In a servo's gear train this pinion carries a hollow drum and drives the next wheel. Heights are from the top face of the drum.

- It runs on a fixed 1.5 mm pin, between a tower's top at -1.8 mm and a bush flange at 3.2 mm.
- The drum's web is 1.5 mm thick. Its hole has ten tooth-shaped gaps of module 0.4, shift +0.5, 4.285 mm H7 over the gaps and 3.6 mm inside.
- The drum's own gear teeth hang from -5.4 to -4 mm and must stay in mesh.
- Driven wheel: 34 teeth, module 0.4, 20 degrees, shift +0.03, 9 mm away, from 0.8 to 2.9 mm; ratio 3.4.
- 0.35 N m at stall, 620 rpm, greased.

The yearly need is 3,000.

Ten teeth give the ratio. A shift of +0.5 keeps their roots from undercut and sets the mesh at 9 mm. The toothed part is 3.1 mm long and covers the wheel's face.

Below the teeth the end is turned down to 4.305 mm, which leaves ten stub teeth for the drum's hole. They carry 0.35 N m at about 45 MPa. The press is at most 0.02 mm, so that it hardly closes the running bore. A 3 mm nose stands 0.25 mm out of the web and takes the thrust on the tower.

The drum's teeth hang well below the end of the bore, and any tilt grows on the way down. With 0.03 mm of play over 4.85 mm of bore, they move about 0.03 mm. I therefore ream the bore to 1.53 mm H8.

The material is 420 stainless, turned, hobbed and hardened to 52 HRC. The stub is ground to h5 afterwards, because the press alone keeps the drum on. A stub of 4.3 mm might not grip: the hole can be 0.012 mm over size and the stub 0.005 mm under, which turns its 0.015 mm of press into 0.002 mm of play. At 4.305 mm h5 there is always 0.003 to 0.02 mm of press, which closes the bore by about 0.006 mm at most.

CAD program (FreeCAD, mm):

```python
"""Second pinion, drawn upside down: z = 0 is its top end, 3.1 mm above the drum's top face, and Z runs down."""

import FreeCAD as App
import Part
from FreeCAD import Vector
from math import acos, cos, degrees, pi, radians, sin, tan

LEAD_IN = 0.3


class Teeth:
    def __init__(self, module, count, shift, d, width):
        self.module, self.count, self.shift = module, count, shift
        self.d, self.width = d, width


PRESSURE_ANGLE, BACKLASH = 20, 0.01  # off each gear: 0.02 of flank play in a mesh
PINION_2 = Teeth(0.4, 10, 0.5, 5.15, 3.1)
TOOTH_EDGE = 0.15


class Stub:
    def __init__(self, d, length, lead_in):
        self.d, self.length, self.lead_in = d, length, lead_in


STUB_2 = Stub(4.305, 1.5, LEAD_IN)  # ground to h5: at least 0.003 of press in the drum's H7 hole
NOSE_D, NOSE_L = 3, 0.25  # thrust face
REAR_PIN_D = 1.5
SECOND_GEAR_PLAY = 0.03


def root_diameter(teeth):
    return teeth.module * (teeth.count - 2.5 + 2 * teeth.shift)


def half_tooth(teeth, radius):
    """Half the angle that an involute tooth spans at a radius, in degrees."""
    angle, pitch_r = radians(PRESSURE_ANGLE), teeth.module * teeth.count / 2
    thickness = teeth.module * (pi / 2 + 2 * teeth.shift * tan(angle)) - BACKLASH
    here = acos(min(pitch_r * cos(angle) / radius, 1))
    return degrees(thickness / (2 * pitch_r) + (tan(angle) - angle) - (tan(here) - here))


def polar(radius, angle):
    return Vector(radius * cos(radians(angle)), radius * sin(radians(angle)), 0)


def tooth_gaps(teeth, height):
    """The gaps between involute teeth; the first tooth is on +X."""
    root, tip, pitch = root_diameter(teeth) / 2, teeth.d / 2, 360 / teeth.count
    foot = teeth.module * teeth.count / 2 * cos(radians(PRESSURE_ANGLE))
    flank = [(r, pitch / 2 - half_tooth(teeth, r)) for r in (foot, (foot + tip) / 2, tip + 0.01)]
    foot_angle = flank[0][1]
    low, high = [[polar(r, side * half) for r, half in flank] for side in (-1, 1)]
    low_root, high_root = polar(root, -foot_angle), polar(root, foot_angle)
    outline = Part.Wire([
        Part.LineSegment(low_root, low[0]).toShape(),
        Part.Arc(*low).toShape(),
        Part.Arc(low[-1], polar(tip + 0.01, 0), high[-1]).toShape(),
        Part.Arc(*reversed(high)).toShape(),
        Part.LineSegment(high[0], high_root).toShape(),
        Part.Arc(high_root, polar(root, 0), low_root).toShape(),
    ])
    gap = Part.Face(outline).extrude(Vector(0, 0, height))
    return [gap.rotated(Vector(0, 0, 0), Vector(0, 0, 1), (i + 0.5) * pitch) for i in range(teeth.count)]


def half_section(points):
    """The half section of a turned piece, from (radius, height) corners."""
    corners = [Vector(r, 0, z) for r, z in points]
    return Part.Face(Part.makePolygon(corners + corners[:1]))


def pinion_section(teeth, bore, stub, nose_l):
    """Teeth from z = 0 up, then the stub, the thrust nose and the bore's lead-in."""
    r, shoulder, end = teeth.d / 2, teeth.width, teeth.width + stub.length
    top = end + nose_l
    return [
        (bore / 2, 0),
        (r - TOOTH_EDGE, 0),
        (r, TOOTH_EDGE),
        (r, shoulder),
        (stub.d / 2, shoulder),
        (stub.d / 2, end - TOOTH_EDGE),
        (stub.d / 2 - TOOTH_EDGE, end),
        (NOSE_D / 2, end),
        (NOSE_D / 2, top),
        (bore / 2 + stub.lead_in, top),
        (bore / 2, top - stub.lead_in),
    ]


SECOND_GEAR_BORE = REAR_PIN_D + SECOND_GEAR_PLAY
PINION_2_SECTION = pinion_section(PINION_2, SECOND_GEAR_BORE, STUB_2, NOSE_L)
mouth_z = PINION_2_SECTION[-2][1]

# The seam of the turned blank lies in a tooth gap, so that it splits no tooth
section = half_section(PINION_2_SECTION)
section.rotate(Vector(0, 0, 0), Vector(0, 0, 1), 180 / PINION_2.count)
pinion = section.revolve(Vector(0, 0, 0), Vector(0, 0, 1), 360)
pinion = pinion.cut(tooth_gaps(PINION_2, mouth_z))

result = pinion
Part.show(result)
```
